This box carries the plate, motor and electronics of a laboratory hotplate stirrer. Coordinates (x,y,z) in mm: plate's axis, y rearward, z above bench.

- Ø10 pillars round Ø4 posts: radius 47, 30/150/270°, z57; up to 315 N on one. Post seals: z51.
- Motor: Ø53, top z49, Ø6 shaft; M4 screws at radius 20, 60/180/300°.
- Grommets, z51–54: Ø12 (±12.8,52.8); Ø10 (−44,0), (−39.9,−18.6), (50.7,−18.5).
- M3 from below: board (±57,−102/−36,40.6), triac (36,−15,46), lid (±58.5,−114.5/59,14).
- M4: earths (3/−12,72,36), buffers (±69.85,−63.5,16).
- Panel: gasketed seat falling 23° forward from (0,−102,50.9); Ø3.4 holes at x±62.5, 7.5 and 49 downslope; wiring opening within x±55, 5.5–55.5 downslope.
- Cover: Ø3.4 holes (±58,±45,54).
- Snap-ins: rocker 19.2×13 (70,−129,20.5); inlet 31.4×27.4 (33,93,27).
- Flatted Ø12 probe socket (−28,93,26).
- M10 rod, 15 deep (−61.5,84.5,59.5).
- O-ringed lid: bow-fronted mouth, 135 wide, y−165 to 91, z7.5. Its tab shuts the wall below the rocker, up to z13.9, and carries the O-ring across.
- Ethanol spills, IP32; surface ≤65 °C; one side core; 8,000 yearly.

Heat from the motor, triac and posts has to spread before any spot passes 65 °C, so the box is pressure die-cast A380. Threads are drilled and tapped. White powder coat is masked off the threads and earth seats.

Walls start at 2.5 mm and the roof is 3 mm. Over the motor the roof thickens to 5 mm, which takes the motor's screws and heat.

The roof drains into a gutter ahead and one behind, both open to the sides. The rear one keeps water from the inlet. A rim 9 mm high surrounds the shaft's hole and motor screws. The rod's hole is blind, with 4 mm of metal below it.

Inlet and probe openings share the rear wall and the one side core. The rocker's opening runs down to the right wall's lower edge, so it needs no second core.

The roof's strength under 315 N at one post is still to be tested.

The model, in CadQuery:

```python
"""Housing."""

import cadquery as cq
from math import cos, radians, sin, sqrt, tan

PLATE_Z = 82
HEATER_D = 6
HEATER_R = 54
HEATER_Z = 88
HEATER_GAP = 20
EARTH_PIN_D = 4
EARTH_PIN_ANGLE = 340
POST_R = 47
PILLAR_D = 10
PILLAR_Z = 57
SENSOR_R = 44
SENSOR_D = 4
POST_HOLE = 5
GROMMET_GAP = 3
BASE_Z, ROOF_Z, WALL, ROOF, ROOT_R = 7.5, 54, 2.5, 3, 0.6
HALF_W, REAR_Y, CORNER_Y, NOSE_Y = 70, 93.5, -156, -167.5
ROOF_LINE = [(-90, 47.5), (-55, ROOF_Z), (64, ROOF_Z), (68.5, 46.5), (76, 46.5), (80, 51.5), (96, 45.5)]  # a flat between two gutters that drain to the sides
RIM_D, RIM_Z = 67, 63  # keeps spills from the shaft
DECK_OPENING = (110, 46, -130)  # width, length and middle, under the display board
ROD_AT = (-61.5, 84.5)
ROD_BOSS_D = 15
ROD_Z = 59.5
ROD_DEPTH = 15
ROCKER_Y, ROCKER_Z, ROCKER_CUT = -129, 20.5, (19.2, 13)  # standard 19 x 13 rocker cut-out
INLET_X, INLET_Z, INLET_CUT, INLET_SHIFT = 38, 27, (31.4, 27.4), 5  # fused IEC 60320 C14 on its side; the cut-out's middle lies toward the fuse
PROBE_X, PROBE_Z, PROBE_D, PROBE_FLAT = -28, 26, 12, 5.2
EARTH_AT = [(3, 72), (-12, 72)]
EARTH_Z = 36
FEET = [(x, y) for y in (-114.5, 59) for x in (-58.5, 58.5)]
TOWER_Z = 14
SEAL_CORNER = 6
SEAL_LEAD = 0.6
PRY_W, PRY_GAP = 12, 1.5  # a blade goes in between the rear wall and a lug of the lid
BUFFER_Y = -63.5
BUFFER_Z = 16
COVER_SCREWS = [(x, y) for y in (-45, 45) for x in (-58, 58)]
SLOPE = 23
PANEL = cq.Location((0, -107.5, 63.8), (1, 0, 0), SLOPE)
DECK_W = -14
SHAFT_D = 6
PANEL_SCREWS = [(u, v) for v in (-7.5, -49) for u in (-62.5, 62.5)]
MAIN_BOARD_Z = 40.6
MAIN_SCREWS = [(x, y) for y in (-102, -36) for x in (-57, 57)]
TRIAC_AT = (36, -15)
TRIAC_Z = 46
MOTOR_D = 53
MOTOR_Z = 49
MOTOR_PCD = 40
HUB_Z = 57
FLIP = cq.Location((0, 0, 0), (0, 1, 0), 180)


def polar(r, *angles):
    return [(r * cos(radians(a)), r * sin(radians(a))) for a in angles]


def on_panel(u, v, w):
    return (PANEL * cq.Location((u, v, w))).toTuple()[0]


def side_view(v, w):
    """y and z of a place on the panel."""
    return tuple(on_panel(0, v, w))[1:]


def wall_in(z, draft=1.0):
    """How far the housing's wall has drawn in at this height."""
    return (z - BASE_Z) * tan(radians(draft))


POSTS, SENSORS = polar(POST_R, 270, 30, 150), polar(SENSOR_R, 180, 205)
LEGS = [
    (cq.Location((0, 0, 0), (0, 0, 1), -s * HEATER_GAP) * cq.Location((-s * (HEATER_Z - PLATE_Z), HEATER_R, 0))).toTuple()[0][:2]
    for s in (1, -1)
]
EARTH_PIN = polar(HEATER_R, EARTH_PIN_ANGLE)[0]
MOTOR_SCREWS = polar(MOTOR_PCD / 2, 60, 180, 300)
UNDER_ROOF = ROOF_Z - ROOF
ROCKER_WALL = cq.Plane((HALF_W, ROCKER_Y, 0), (0, 1, 0), (1, 0, 0))
REAR_WALL = cq.Plane((0, REAR_Y, 0), (-1, 0, 0), (0, 1, 0))
BUFFERS = [cq.Location((s * (HALF_W - wall_in(BUFFER_Z)), BUFFER_Y, BUFFER_Z), (0, 1, 0), s * 90) for s in (-1, 1)]
HOUSING_HOLES = [
    *[(cq.Location((x, y, TOWER_Z)) * FLIP, 2.5, 11, 3, 9) for x, y in FEET],
    *[(cq.Location((x, y, MAIN_BOARD_Z)) * FLIP, 2.5, 7.5, 3, 6) for x, y in MAIN_SCREWS],
    *[(PANEL * cq.Location((u, v, DECK_W)), 3.4, 4.5, 0, 0) for u, v in PANEL_SCREWS],
    *[(at * cq.Location((0, 0, 0.1)), 3.3, 9.5, 4, 8.5) for at in BUFFERS],
    (cq.Location((*TRIAC_AT, TRIAC_Z)) * FLIP, 2.5, 6.3, 3, 5.5),
    *[(cq.Location((x, y, EARTH_Z)) * FLIP, 3.3, 8.3, 4, 7) for x, y in EARTH_AT],
    (cq.Location((*ROD_AT, ROD_Z)), 8.5, ROD_DEPTH + 2.5, 10, ROD_DEPTH),
]


def peg(places, d, z0, z1, draft=1.0):
    """Round bosses or core pins, d across at z0, widening toward z1."""
    height = abs(z1 - z0)
    cone = cq.Solid.makeCone(d / 2, d / 2 + height * tan(radians(draft)), height, cq.Vector(0, 0, 0), cq.Vector(0, 0, z1 - z0))
    return cq.Workplane(origin=(0, 0, z0)).pushPoints(places).eachpoint(lambda loc: cone.moved(loc), True)


def rounded(width, height, r):
    return cq.Sketch().rect(width, height).vertices().fillet(r)


def pad(at, size, r, z0, z1, draft=1.0):
    """A rib, pad or window with round corners, of this size at z0, widening toward z1."""
    grow = abs(z1 - z0) * tan(radians(draft))
    wide = rounded(size[0] + 2 * grow, size[1] + 2 * grow, r + grow)
    narrow = rounded(*size, r).moved(cq.Location((0, 0, z0 - z1)))
    return cq.Workplane(origin=(*at, z1)).placeSketch(wide, narrow).loft()


def turned(*points):
    return cq.Workplane("XZ").polyline(points).close().revolve(360, (0, 0, 0), (0, 1, 0))


def flatted(d, flat):
    return cq.Sketch().circle(d / 2).push([(flat + d / 2, 0)]).rect(d, d, mode="s").reset()


def new_edges(body, *parts):
    """The edges where the parts of a body meet, which none of the parts has itself."""
    old = cq.Compound.makeCompound([e for part in parts for e in part.edges().vals()])
    return body.edges().filter(lambda e: old.distance(cq.Vertex.makeVertex(*e.positionAt(0.5).toTuple())) > 1e-4)


def housing_plan(inset, r):
    """An outline with straight sides and rear and a bowed front."""
    bow = CORNER_Y - NOSE_Y
    radius = (HALF_W**2 + bow**2) / (2 * bow) - inset
    half_w, rear, nose = HALF_W - inset, REAR_Y - inset, NOSE_Y + inset
    corner = nose + radius - sqrt(radius**2 - half_w**2)
    return (
        cq.Sketch()
        .segment((half_w, corner), (half_w, rear))
        .segment((half_w, rear), (-half_w, rear))
        .segment((-half_w, rear), (-half_w, corner))
        .arc((-half_w, corner), (0.0, nose), (half_w, corner))
        .assemble()
        .vertices()
        .fillet(r)
    )


def mouth_plan(inset):
    """An outline that keeps one distance from the housing's inner wall, round the corners too."""
    return housing_plan(WALL + inset, SEAL_CORNER - inset)


def housing_body(inside=False):
    """The housing's outer form, or the room in it."""
    points = [(-190, -9), (110, -9), (110, ROOF_LINE[-1][1]), *ROOF_LINE[::-1], side_view(3, DECK_W), side_view(-90, DECK_W)]
    profile = cq.Wire.makePolygon([cq.Vector(-HALF_W - 1, y, z) for y, z in points], close=True)
    if inside:
        profile = profile.offset2D(-ROOF, "intersection")[0]
    profile = profile.fillet2D(4, [v for v in profile.Vertices() if -120 < v.Y < 88])
    side = cq.Workplane("YZ").add(profile).toPending().extrude(2 * (HALF_W + 1))
    return (
        cq.Workplane(origin=(0, 0, BASE_Z))
        .placeSketch(mouth_plan(0) if inside else housing_plan(0, 3))
        .extrude(ROOF_Z, taper=1.5 if inside else 1)
        .intersect(side)
        .edges()
        .filter(
            lambda e: e.BoundingBox().zmin > BASE_Z + 1
            and not (e.geomType() == "LINE" and e.Length() > HALF_W and abs(e.Center().x) < 1 and e.Center().y < 88)
        )
        .fillet(1)
    )


def housing_outside():
    """The outer form with what stands on the roof: all that the fixed die half shapes."""
    body = housing_body()
    raised = [
        turned((RIM_D / 2 - 0.5, ROOF_Z - 1), (RIM_D / 2 + 2.5, ROOF_Z - 1), (RIM_D / 2 + 2, RIM_Z), (RIM_D / 2 + 0.2, RIM_Z)),
        peg(POSTS, PILLAR_D + 2, PILLAR_Z, UNDER_ROOF + 1, 3),
        peg([ROD_AT], ROD_BOSS_D, ROD_Z, 44, 1.2),
        peg([(0, 0)], 13, HUB_Z - 1, ROOF_Z - 1, 5),
    ]
    outside = body
    for part in raised:
        outside = outside.union(part)
    outside = new_edges(outside, body, *raised).fillet(ROOT_R)
    return outside.cut(peg([ROD_AT], 6.6, ROD_Z - ROD_DEPTH, ROD_Z + 1, 2.5))


def notch(plane, width, top):
    """A cut-out that is open to the wall's bottom edge."""
    return (
        cq.Workplane(plane)
        .polyline([(-width / 2 - 0.4, BASE_Z - 1), (width / 2 + 0.4, BASE_Z - 1), (width / 2, top), (-width / 2, top)])
        .close()
        .extrude(-4)
    )


def rear_openings():
    """The inlet's window and the probe socket's flatted hole, which one slide forms."""
    depth = WALL + 2
    ends = ((0, 0), (depth * tan(radians(5)), depth))
    inlet = [
        rounded(INLET_CUT[0] + 2 * grow, INLET_CUT[1] + 2 * grow, 0.5 + grow).moved(cq.Location((INLET_SHIFT - INLET_X, INLET_Z, w)))
        for grow, w in ends
    ]
    probe = [
        flatted(PROBE_D + 0.2 + 2 * grow, PROBE_FLAT + 0.1 + grow).moved(cq.Location((-PROBE_X, PROBE_Z, w)))
        for grow, w in ends
    ]
    window = cq.Workplane(REAR_WALL).workplane(offset=-WALL - 1).placeSketch(*inlet).loft()
    socket = cq.Workplane(REAR_WALL).workplane(offset=-WALL - 1).placeSketch(*probe).loft()
    return window.union(socket)


def housing_casting():
    # bosses and ribs inside
    space = housing_body(inside=True)
    bosses = [peg(places, d, z, ROOF_Z, draft) for places, d, z, draft in (
        (FEET, 6.5, TOWER_Z, 1), (MAIN_SCREWS, 6.5, MAIN_BOARD_Z, 2), (EARTH_AT, 8.5, EARTH_Z, 2), ([(0, 0)], MOTOR_D - 2, MOTOR_Z, 10))]
    ribs = [pad((x * 1.1, y), (12, 1.8), 0.6, TOWER_Z + 1, ROOF_Z, 0.8) for x, y in FEET]
    pads = [pad((s * (HALF_W - 1), BUFFER_Y), (9, 7), 1, BUFFER_Z - 3.2, ROOF_Z) for s in (-1, 1)]
    pads.append(pad((TRIAC_AT[0], TRIAC_AT[1] - 3.5), (9, 14), 1, TRIAC_Z, ROOF_Z, 3))
    room = space
    for part in (*bosses, *ribs, *pads):
        room = room.cut(part)
    room = new_edges(room, space, *bosses, *ribs, *pads).fillet(ROOT_R)
    room = room.cut(peg([ROD_AT], ROD_BOSS_D - 1.5, 38, ROOF_Z, 2))
    room = room.cut(pad((ROD_AT[0] - 4, ROD_AT[1] + 4), (12, 12), 1, 38.5, ROOF_Z, 2))

    housing = housing_outside().cut(room)
    housing = housing.cut(pad((0, DECK_OPENING[2]), (DECK_OPENING[0] - 3, DECK_OPENING[1] - 2), 4, ROOF_Z, 24, 2))
    for places, d, z in ((POSTS, POST_HOLE, PILLAR_Z), ([(0, 0)], SHAFT_D + 1.5, HUB_Z), (MOTOR_SCREWS, 4.5, ROOF_Z), (COVER_SCREWS, 3.4, ROOF_Z)):
        housing = housing.cut(peg(places, d, z, MOTOR_Z - 1, 4))
    for places, stem in ((LEGS, HEATER_D), (SENSORS, SENSOR_D), ([EARTH_PIN], EARTH_PIN_D)):
        housing = housing.cut(peg(places, stem + 2 * GROMMET_GAP, ROOF_Z, UNDER_ROOF, 5))
    # lead-in for the lid's seal
    housing = housing.cut(cq.Workplane(origin=(0, 0, BASE_Z)).placeSketch(mouth_plan(-SEAL_LEAD)).extrude(3, taper=18))
    for plane, width, top in ((ROCKER_WALL, ROCKER_CUT[0], ROCKER_Z + ROCKER_CUT[1] / 2), (REAR_WALL, PRY_W, BASE_Z + PRY_GAP)):
        housing = housing.cut(notch(plane, width, top))
    return housing


piece = housing_casting().cut(rear_openings())

for mouth, d, depth, tap, tapped in HOUSING_HOLES:
    piece = piece.cut(cq.Workplane(obj=cq.Solid.makeCylinder(d / 2, depth + 0.2, cq.Vector(0, 0, -depth)).moved(mouth)))
    if tap:
        piece = piece.cut(cq.Workplane(obj=cq.Solid.makeCylinder(tap / 2, tapped + 0.2, cq.Vector(0, 0, -tapped)).moved(mouth)))

result = piece
```
